- Holds worm and motor of a camera head's pan or tilt drive to their wheel.
- Datum: the wheel's axis (x = y = 0), and the flat mounting face, z = 0.
- The wheel is 52.1 mm across its tips and 10 mm wide, with its middle at z = 24.
- The worm lies along x at y = −33.05, z = 24. It turns in two bearings, 10 × 19 × 5, whose inner faces stand at x = ±20.
- The motor is a NEMA 17: 42 mm square, pilot 22 × 2 with a 15 mm opening, M3 threads on a 31 mm square, face toward −x.
- The mounting face has two 5 mm dowels at x = −15 and 16.5, y = −47.05, and M4 threads at x = −6 and 9, y = −49.05.
- Nothing may pass y = −57.
- Tooth force is at most 260 N, either way along the worm.
- 60 a year, inside a sealed housing.

The mesh depends on one distance, 33.05 mm, so I want both bearing seats, the pilot and the foot in one piece. It is milled from 6061, with the seats and the motor's pilot bored in line.

Two posts rise from a 5 mm foot. The far one is 8 mm thick and has a shoulder behind its bearing. The near one is a 6 mm flange that carries the other bearing and the motor, whose face lies at x = 27. Its 2 mm pilot then ends against that bearing's outer ring. So the 260 N along the worm go into the shoulder one way and into the motor's flange the other, without a circlip.

A 56 mm bore round the wheel's axis leaves about 2 mm at the tooth tips. But it also cuts into the motor's flange under the two M3 screws next to the wheel, at y = −17.55: on the flange's own face, their 5.7 mm heads would keep only about a third of their seat, all on one side. So both holes have a 6 mm spot face down to x = 24, where the whole head bears. That leaves 3 mm of flange, so these two screws are M3 × 6; the other two go through the full 6 mm and are M3 × 10.

The dowels fix the centre distance and the screws only clamp. The dowel holes are reamed to 5.03 mm, so the bracket slides on.

CAD program (CadQuery, mm):

```python
"""Worm bracket."""

from math import atan, cos, degrees, radians
import cadquery as cq

CLEAR = {3: 3.4, 4: 4.5, 5: 5.5, 6: 6.6, 8: 9}
LEAD_IN = 0.5
DOWEL_SLIP = 0.03
MODULE = 1
TEETH = 50
WORM_D = 16
LEAD_ANGLE = degrees(atan(MODULE / WORM_D))
WHEEL_D = MODULE * TEETH / cos(radians(LEAD_ANGLE))
CENTRES = (WHEEL_D + WORM_D) / 2
WORM_UP = 24
WORM_BEARING = (10, 19, 5)
WORM_SPAN = 20
STEPPER = (42, 34)
STEPPER_SQUARE = 31
STEPPER_PILOT = (22, 2)
MOTOR_FACE = WORM_SPAN + WORM_BEARING[2] + STEPPER_PILOT[1]
BRACKET_BASE, BRACKET_HALF, BRACKET_END, BEARING_POST_H, MOTOR_POST_H = 5, 12, -28, 37, 45
WHEEL_ROOM = 56
PIN_D = 5

SEAT_PRESS = 0.02
WORM_SEAT = WORM_BEARING[1] - SEAT_PRESS / 2
BRACKET_HOLES = [(x, -CENTRES - 16) for x in (-6, 9)]
BRACKET_PINS = [(x, -CENTRES - 14) for x in (-15, 16.5)]
FLANGE_T = MOTOR_FACE - WORM_SPAN - 1
SPOT_FACE = (6, 3)  # diameter and depth, for the two screws next to the wheel
WORM_WAY = 15
BRACKET_PIN_HOLE = PIN_D + DOWEL_SLIP
FRONT, REAR = -CENTRES - STEPPER[0] / 2, -CENTRES + STEPPER[0] / 2
BRACKET_OUTLINE = [
    (BRACKET_END, -CENTRES - BRACKET_HALF),
    (-14, FRONT),
    (MOTOR_FACE, FRONT),
    (MOTOR_FACE, REAR),
    (BRACKET_END, REAR),
]

base = (
    cq.Workplane("XY")
    .polyline(BRACKET_OUTLINE)
    .close()
    .extrude(BRACKET_BASE)
    .edges(cq.selectors.NearestToPointSelector((-14, FRONT, BRACKET_BASE / 2)))
    .fillet(6)
)
bearing_post = cq.Workplane("XY", origin=(BRACKET_END, -CENTRES, 0)).box(
    -WORM_SPAN - BRACKET_END, 2 * BRACKET_HALF, BEARING_POST_H, centered=(False, True, False)
)
motor_post = cq.Workplane("XY", origin=(MOTOR_FACE - FLANGE_T, -CENTRES, 0)).box(
    FLANGE_T, STEPPER[0], MOTOR_POST_H, centered=(False, True, False)
)
wheel_room = cq.Workplane("XY").circle(WHEEL_ROOM / 2).extrude(MOTOR_POST_H)

# the worm's way, its bearing seat and the stepper's pilot with its lead-in
pilot_r = (STEPPER_PILOT[0] + 0.05) / 2
pilot_floor = MOTOR_FACE - STEPPER_PILOT[1] - 0.2
seat_floor = -WORM_SPAN - WORM_BEARING[2]
worm_bore = (
    cq.Workplane("XY", origin=(0, -CENTRES, WORM_UP))
    .polyline([
        (BRACKET_END, 0),
        (BRACKET_END, WORM_WAY / 2),
        (seat_floor, WORM_WAY / 2),
        (seat_floor, WORM_SEAT / 2),
        (pilot_floor, WORM_SEAT / 2),
        (pilot_floor, pilot_r),
        (MOTOR_FACE - LEAD_IN, pilot_r),
        (MOTOR_FACE, pilot_r + LEAD_IN),
        (MOTOR_FACE, 0),
    ])
    .close()
    .revolve(360, (0, 0, 0), (1, 0, 0))
)

flange = cq.Workplane("YZ", origin=(MOTOR_FACE - FLANGE_T, -CENTRES, WORM_UP))
stepper_holes = (
    flange.rarray(STEPPER_SQUARE, STEPPER_SQUARE, 2, 2).circle(CLEAR[3] / 2).extrude(FLANGE_T)
)
# the wheel's bore cuts into these heads' seat
spot_faces = (
    flange.pushPoints([(STEPPER_SQUARE / 2, z) for z in (-STEPPER_SQUARE / 2, STEPPER_SQUARE / 2)])
    .circle(SPOT_FACE[0] / 2)
    .extrude(SPOT_FACE[1])
)

bracket_holes = (
    cq.Workplane("XY").pushPoints(BRACKET_HOLES).circle(CLEAR[4] / 2).extrude(BRACKET_BASE)
)
# two dowels fix the centre distance
bracket_pins = (
    cq.Workplane("XY").pushPoints(BRACKET_PINS).circle(BRACKET_PIN_HOLE / 2).extrude(BRACKET_BASE)
)

result = (
    base.union(bearing_post)
    .union(motor_post)
    .cut(wheel_room)
    .cut(worm_bore)
    .cut(stepper_holes)
    .cut(spot_faces)
    .cut(bracket_holes)
    .cut(bracket_pins)
)
```
